Every bending pivot of a data glove is read by a small sensor board over a magnet on the pivot's pin, and this part holds the board, centred on the axis, and guides its cables; 3,000 are needed a year. Heights are from the fork's side face: a recess there is 11.8 mm across and 1 mm deep, the magnet's top is at 0.4 mm, and the board (9.4 mm across, with a flat 4 mm from its centre, and 0.8 mm thick) must lie with its sensor side at 2.9 mm and have 0.5 mm over its solder joints. One 1.5 mm cable arrives from behind, and another goes on to the moving link, which turns by up to 190°; the fork has a 1.25 mm screw hole 8.8 mm behind the axis, and the neighbouring finger's fork stands about 15 mm off.

Centring comes first, because a sensor off the axis misreads the angle. A spigot 0.8 mm deep enters the recess. It is 11.4 mm across, with six crush ribs that stand 0.04 mm proud of the recess's radius and take up the play of a printed part. The board's pocket has 0.15 mm all round, so the board can be bonded with its chip centred on those ribs.

The next cable leaves along the pivot's axis, so that the link's turning twists it and does not bend it to and fro. It passes through a lug 1.2 mm high whose hole flares from 1.8 mm, to suit a loop of 5 mm radius. The arriving cable drops through a 1.8 mm slot behind the axis.

Over the solder space 0.8 mm of roof remains. One 1.6 mm screw in the tail holds the cap, with its head sunk. Powder-printed PA12 gives the pocket, slot and flared hole in one piece. The hole's flare reaches a radius of 1.4 mm at the mouth, so the back of the lug and the front end of the slot both lie 2.2 mm behind the axis. At 1.7 mm the lug's wall behind the hole would thin to 0.3 mm, too little to print soundly; at 2.2 mm it keeps 0.8 mm, and the slot is still 4 mm long, enough for the 1.5 mm cable to slant in.

CAD program (CadQuery, mm):

```python
"""Guide cap. The cap of a fork: the next cable leaves along the pivot's axis, through a lug with a flared mouth.

Z is the pivot's axis, and the tail points to -X. The fork's side face lies at Z = NEAR, 3.5 above the origin.
"""

import math
import cadquery as cq

HEAD_R = 7
NEAR = 3.5
LEAD_IN = 0.3
EDGE = 0.5
PRESS = 0.04
RECESS_D, SPIGOT_D, SPIGOT_H = 11.8, 11.4, 0.8  # the fork's recess, and the spigot that centres the cap in it
SPIGOT_RIBS, SPIGOT_RIB_HALF = 6, 7  # crush ribs, which take up the spigot's play
ENCODER_D = 9.4
ENCODER_FLAT = 4
ENCODER_BACK = 7.2
SOLDER_ROOM_D, SOLDER_ROOM_H = 7, 0.5  # over the encoder's wire pads
CAP_TOP, CAP_TAIL, CAP_TAIL_HALF = 8.5, 12, 3.6
CAP_SCREW_X = -8.8
CAP_SCREW_Z = 5.6
CAP_SCREW = (1.6, 6)
CABLE_WAY, CAP_LUG, CAP_LUG_H, LOOP_R = 1.8, 4.2, 1.2, 5  # the lug's mouth flares to the radius of the loop that leaves it


def polar(r, angle):
    return r * math.cos(math.radians(angle)), r * math.sin(math.radians(angle))


def level(z):
    return cq.Workplane("XY", origin=(0, 0, z))


def block(x0, x1, width, z, height):
    return level(z).box(x1 - x0, width, height, centered=(False, True, False)).translate((x0, 0, 0))


def sector(z, height, r0, r1, half):
    return (
        level(z)
        .moveTo(*polar(r0, -half))
        .lineTo(*polar(r1, -half))
        .threePointArc((r1, 0), polar(r1, half))
        .lineTo(*polar(r0, half))
        .threePointArc((r0, 0), polar(r0, -half))
        .close()
        .extrude(height)
    )


def teardrop(z, height, radius, back, half):
    """A round head with a tail that ends square, 2 * half high, at -back."""
    touch = 180 - math.degrees(math.atan2(half, back) + math.acos(radius / math.hypot(back, half)))
    return (
        level(z)
        .moveTo(*polar(radius, -touch))
        .threePointArc((radius, 0), polar(radius, touch))
        .lineTo(-back, half)
        .lineTo(-back, -half)
        .close()
        .extrude(height)
    )


def encoder_room(more=0):
    r, flat = ENCODER_D / 2 + more, ENCODER_FLAT + more
    y = math.sqrt(r**2 - flat**2)
    return cq.Workplane("XY").moveTo(-flat, -y).threePointArc((r, 0), (-flat, y)).close().extrude(ENCODER_BACK)


def spigot():
    crest = RECESS_D / 2 + PRESS
    body = (
        cq.Workplane("XZ")
        .polyline([
            (0, NEAR),
            (crest, NEAR),
            (crest, NEAR - SPIGOT_H / 2),
            (SPIGOT_D / 2 - LEAD_IN / 2, NEAR - SPIGOT_H),
            (0, NEAR - SPIGOT_H),
        ])
        .close()
        .revolve(360, (0, 0, 0), (0, 1, 0))
    )
    gap = sector(NEAR - SPIGOT_H, SPIGOT_H, SPIGOT_D / 2, HEAD_R, 180 / SPIGOT_RIBS - SPIGOT_RIB_HALF)
    for i in range(SPIGOT_RIBS):
        body = body.cut(gap.rotate((0, 0, 0), (0, 0, 1), i * 360 / SPIGOT_RIBS))
    return body


def cap():
    """Holds an encoder board over the magnet. A cable comes in over the tail and down a slot to the board's pads."""
    return (
        teardrop(NEAR, CAP_TOP - NEAR, HEAD_R - 0.2, CAP_TAIL, CAP_TAIL_HALF)
        .edges("|Z").edges("<X").fillet(1.5)
        .faces(">Z").edges().chamfer(EDGE - 0.1)
        .union(spigot())
        .cut(encoder_room(0.15))
        .cut(level(ENCODER_BACK).circle(SOLDER_ROOM_D / 2).extrude(SOLDER_ROOM_H))
        .cut(block(-6.2, -2.2, CABLE_WAY, ENCODER_BACK, CAP_TOP))
        .copyWorkplane(level(CAP_TOP))
        .pushPoints([(CAP_SCREW_X, 0)])
        .cboreHole(CAP_SCREW[0] + 0.3, 3.6, CAP_TOP - CAP_SCREW_Z)
    )


lug_top = CAP_TOP + CAP_LUG_H
throat_z = ENCODER_BACK + SOLDER_ROOM_H
flare_r = LOOP_R - CABLE_WAY / 2
mouth_r = LOOP_R - math.sqrt(flare_r**2 - (lug_top - throat_z) ** 2)
mouth = (
    cq.Workplane("XZ")
    .moveTo(0, ENCODER_BACK)
    .lineTo(CABLE_WAY / 2, ENCODER_BACK)
    .lineTo(CABLE_WAY / 2, throat_z)
    .tangentArcPoint((mouth_r, lug_top), relative=False)
    .lineTo(0, lug_top)
    .close()
    .revolve(360, (0, 0, 0), (0, 1, 0))
)
lug = block(-2.2, CAP_LUG / 2 + 0.4, CAP_LUG + 0.4, CAP_TOP, CAP_LUG_H).edges("|Z").fillet(0.6)  # its back is flush with the slot's end

result = cap().union(lug).cut(mouth)
```
